The knee of a child-sized walking robot needs a guard for kneeling and falls. The datum is the knee's centre, on the middle line of the leg.

1. Two upright side plates have their outer faces 41 mm to each side. Each has two M4 threads at knee height, 10 and 22 mm ahead of the datum. The threads begin 2.1 mm below the outer face and are 2.9 mm long.
2. Leg covers come close from above and below. They are 96 mm wide and reach 68 mm ahead and 38 mm behind; the guard must not rub on them.
3. Thigh and shin fold at the back, each by up to 75°, so that side stays open. The front half of each cover swings along, about an axis 34 mm ahead of the datum and 49 mm above or below it; on the flanks its edge starts 34 mm above or below the datum.
4. The other knee's centre is 166 mm away.
5. Kneeling load: 206 N on one knee. Falls from standing come on top.
6. It is changed from outside with a hex key. Ten a year.

A wrap-around shell does this job: it covers front and flanks, ends 10 mm behind the knee's centre and slides on from the front. It is printed upright in PETG with a light core.

With the leg straight, its inside lies at least 3 mm outside the outline of the leg covers. At full fold the flanks of the front covers swing to 43 mm ahead of the knee's centre. With rounder front corners, of fullness 2.8, the inside would narrow to 48 mm on each side there: no gap would be left, and they would rub. So the corners are squarer: the 3.5 in `section` leaves 1.5 mm there. The wall is 6 mm thick in front and thins to 2 mm at the upper and lower edges.

The side plates stand 10 mm inside the wall, so a pad on each flank reaches in to them. The screws seat 11.2 mm above the plate. An M4 × 16 then goes 4.8 mm into it and catches 2.7 mm of the thread. A round boss on each flank, 116 mm over both, buries the screw heads 3.6 mm deep, so that they don't meet the floor first.

PETG is stiff and passes on much of a blow. Drop tests must show whether the plates stay straight.

The part in CadQuery (millimetres):

```python
"""Knee guard."""

import math
import cadquery as cq

CLEAR = {2: 2.4, 2.2: 2.6, 2.9: 3.4, 3: 3.4, 4: 4.5, 4.8: 5.4, 5: 5.5}  # ISO 273
PLATE_T = 3
COVER = dict(half=48, front=-68, back=38, full=(2.6, 3), mid=-14)
KNEE_SCREWS, KNEE_SEAT, KNEE_GUARD_RISE = (-22, -10), 11.2, 4
SIDES = (1, -1)
FAR = 400


def sin(degrees):
    return math.sin(math.radians(degrees))


def cos(degrees):
    return math.cos(math.radians(degrees))


def oval_point(angle, half, front, back, full, mid=0):
    """A point of a section, at an angle from straight ahead. full: 2 is an ellipse, 3 nearly a rounded box; (front, back) if they differ."""
    ahead = cos(angle) > 0
    n = full[not ahead] if isinstance(full, tuple) else full
    r = (abs(sin(angle)) ** n + abs(cos(angle)) ** n) ** (-1 / n)
    return half * r * sin(angle), mid - (mid - front if ahead else back - mid) * r * cos(angle)


def ring(points):
    return cq.Wire.assembleEdges([cq.Edge.makeSpline(points, periodic=True, parameters=list(range(len(points) + 1)))])


def oval(z, half, front, back, full, mid=0, slope=0):
    """A section at height z; it rises by slope toward the back."""
    return ring([cq.Vector(x, y, z + slope * (y - mid)) for x, y in (oval_point(a, half, front, back, full, mid) for a in range(135, 495, 15))])


HORN_X = 65 / 2 + 5.5


def section(z, slope, out):
    # Square front corners (3.5) clear the flanks of the leg covers at full fold
    return oval(KNEE_GUARD_RISE + z, 51 + 0.75 * out, -71 - out, 41 + out, (3.5, 3), COVER["mid"], slope)


shell = cq.Solid.makeLoft([section(-35, 0.24, 2), section(-30, 0.24, 6), section(30, -0.24, 6), section(35, -0.24, 2)], True)
inside = cq.Solid.extrudeLinear(section(-80, 0, 0), [], cq.Vector(0, 0, 160))
outline = (
    cq.Workplane("YZ")
    .polyline([(-FAR, -60), (-20, -60), (10, -16), (10, 20), (-20, 64), (-FAR, 64)])
    .close()
    .extrude(FAR, both=True)
    .edges("|X and >Y")
    .fillet(8)
)
part = cq.Workplane(obj=shell).cut(cq.Workplane(obj=inside)).intersect(outline)

middle = sum(KNEE_SCREWS) / 2
seat_x = HORN_X + PLATE_T
for s in SIDES:
    boss = (
        cq.Workplane("YZ", origin=(s * seat_x, middle, 0))
        .slot2D(KNEE_SCREWS[1] - KNEE_SCREWS[0] + 12, 12)
        .extrude(s * (53 - seat_x))
    )
    pad = cq.Solid.makeCone(21, 14, 58 - 52.5, cq.Vector(s * 52.5, middle, 0), cq.Vector(s, 0, 0))
    part = part.union(boss).union(cq.Workplane(obj=pad))

for s in SIDES:
    for d, start in ((CLEAR[4], 0), (9, KNEE_SEAT)):
        holes = (
            cq.Workplane("YZ", origin=(s * (seat_x + start), 0, 0))
            .pushPoints([(y, 0) for y in KNEE_SCREWS])
            .circle(d / 2)
            .extrude(s * FAR)
        )
        part = part.cut(holes)

result = part
```
